This is the top surface of a flat-deck carrier that customers drill and weld to. It lies on a welded steel frame: a rim of 4 mm bar, 1,280 x 850 outside with 30 mm corner radii, and inside it five lengthwise ribs, 20 wide and 140 apart, the middle one on the centre line. Two cross ribs, 50 wide, run under the screws named below.

The finished deck is held to the chassis by four M12 socket screws with 24 mm washers, which sit down inside the frame and go in from above. From the deck's centre they are at x -365, y ±107 and x 350, y ±224.

It must bear 3 kN anywhere, on a foot of 100 x 100 mm, in rain and mud. The machine has a weight limit, so don't spend kilograms here without need. We build 300 a year.

Customers will weld to it, so it is plain S235, laser cut flat, with no folds.

Between ribs the clear span is 120 mm, and 131 beside the rim. At 3 mm thick I estimate 185 MPa under the rated foot at a corner, against a yield of 235. That is to be tested, and a smaller foot can dent the sheet. Each further millimetre would add 8.5 kg to its 25.

The outline is 1,276 x 846 with 28 mm corners, so the edge lies 2 mm inside the rim's outer face. This leaves half of the 4 mm bar as a ledge for the weld and keeps the sheet from standing proud.

Four 32 mm holes at the screws' places let the washer and a socket through from above, so the deck comes off without reaching underneath.

CAD program (build123d, mm):

```python
"""Deck sheet."""

from build123d import *

DECK_L = 1280
DECK_W = 850
DECK_X = 19
DECK_T = 3
DECK_R = 30
DECK_INSET = 2
DECK_HOLE_D = 32
REAR_HOLES, FRONT_HOLES = (-346, 107), (369, 224)
SIDES = (-1, 1)  # right, left
POSTS = [(x, s * y) for x, y in (REAR_HOLES, FRONT_HOLES) for s in SIDES]

with BuildPart() as sheet:
    with BuildSketch():
        RectangleRounded(DECK_L - 2 * DECK_INSET, DECK_W - 2 * DECK_INSET, DECK_R - DECK_INSET)
        with Locations(*[(x - DECK_X, y) for x, y in POSTS]):
            Circle(DECK_HOLE_D / 2, mode=Mode.SUBTRACT)
    extrude(amount=DECK_T)

result = sheet.part
```
